At the rear of a laser cutter's bed, a cross duct gathers smoke from both sides and leads it to the fan. The duct is a steel channel that is still open along its front. This part closes it for good.

- The channel is 300 mm high outside, in 5 mm sheet; the ends of its two legs lie in one upright plane.
- It runs between two flat walls 2060 mm apart, which the part must meet as well.
- Suction inside reaches 3 kPa.
- Hot, dusty air; the joint must stay tight, and nobody needs to open it here.
- One for each machine, 60 a year.

A flat plate does this, laser cut from 5 mm S235 with no folds. It is 2060 mm long, to reach both walls, and 316 mm high. That puts it 8 mm past each leg of the channel, so a fillet weld runs along the outside corner, where the torch has access. A plate cut flush would leave only an edge to melt.

Between the legs it spans 290 mm. At 3 kPa the bending stress is 0.003 x 290² / 8 divided by 5² / 6, or about 8 MPa, so strength does not set the thickness. I match the channel's 5 mm so that both sides of a 2 m seam take the weld's heat alike.

The model, in OpenSCAD:

```openscad
// Duct lid.

$fn = 96;

INNER_WEB_X = 1030;
DUCT_Z = [340, 640];
DUCT_T = 5;

function size(span) = abs(span[1] - span[0]);

width = 2 * INNER_WEB_X;
height = size(DUCT_Z) + 2 * 8;

translate([-width / 2, -DUCT_T, -height / 2])
    cube([width, DUCT_T, height]);
```
